The motor of our bench vacuum pump has a fan at its rear end, and it needs a guard that also leads the air. Air enters from behind and is blown forward along the motor's fins, which are 149 mm across. A 12 mm test finger must not reach the fan through the guard.

Four lugs on the motor carry it, 153.6 mm across, with radial M4 threads at 36, 144, 203 and 337°, anticlockwise from the right as seen from behind. The plane of these threads is the datum. The fan is 128 mm across and lies 12 to 35 mm behind it. The terminal box ends 16 mm ahead of it. There is 95 mm of room to the rear, and the bench is 85 mm below the axis.

During assembly the pump stands upright on this part: count on all 12.8 kg. Anything that conducts must be earthed through a screw. It is used indoors at 12 to 40 °C, and we need 2,000 a year.

A round cup does both jobs, guard and duct, without a seam. I draw it from 1 mm DC01 steel, then trim, pierce and paint it. At 156 mm across and 62 mm deep it comes in one stroke, helped by a 24 mm corner radius. The fan still clears that corner by about 11 mm.

The inside is 154 mm, which leaves 0.2 mm a side on the lugs and room for air to leave over the fins. The rim lies 10 mm ahead of the screws, 6 mm short of the terminal box, and has a shallow notch low on each side.

The flat end has 76 square holes of 8 mm, with 2 mm bars between. The 12 mm finger cannot enter them, and together they give about 48 cm² for air.

Standing on the cowl, the pump loads the four screws with 12.8 × 9.81 / 4 = 31 N each on average. On a 4 mm screw in 1 mm sheet that is 8 MPa. A serrated washer under one screw bites through the paint, so that the cowl is earthed.

The model, in CadQuery:

```python
"""Fan cowl. z = 0 is its rim, 10 mm ahead of the plane of the threads; Z runs to the rear, and Y up."""

import cadquery as cq

COWL_D = 156
COWL_L = 62
COWL_T = 1
COWL_CORNER = 24
COWL_ANGLES = (36, 144, 203, 337)
COWL_SCREW_Z = 10
COWL_NOTCH = 2
GRILLE = [(u, v) for u in range(-45, 46, 10) for v in range(-45, 46, 10) if u * u + v * v < 48 ** 2]
GRILLE_HOLE, GRILLE_CORNER = 8, 1


def cowl_form(inset=0):
    return (
        cq.Workplane("XY")
        .circle(COWL_D / 2 - inset)
        .extrude(COWL_L - inset)
        .faces(">Z")
        .edges()
        .fillet(COWL_CORNER - inset)
    )


cowl = cowl_form().cut(cowl_form(COWL_T))

grille = (
    cq.Workplane("XY", origin=(0, 0, COWL_L - COWL_T))
    .pushPoints(GRILLE)
    .rect(GRILLE_HOLE, GRILLE_HOLE)
    .extrude(COWL_T)
    .edges("|Z")
    .fillet(GRILLE_CORNER)
)
cowl = cowl.cut(grille)

screw_hole = cq.Workplane("YZ", origin=(0, 0, COWL_SCREW_Z)).circle(4.5 / 2).extrude(COWL_D)
for a in COWL_ANGLES:
    cowl = cowl.cut(screw_hole.rotate((0, 0, 0), (0, 0, 1), a))

# the rim is notched low on both sides
cowl = cowl.cut(cq.Workplane("XY", origin=(0, -41, 0)).box(COWL_D, 48, 2 * COWL_NOTCH))

result = cowl
```
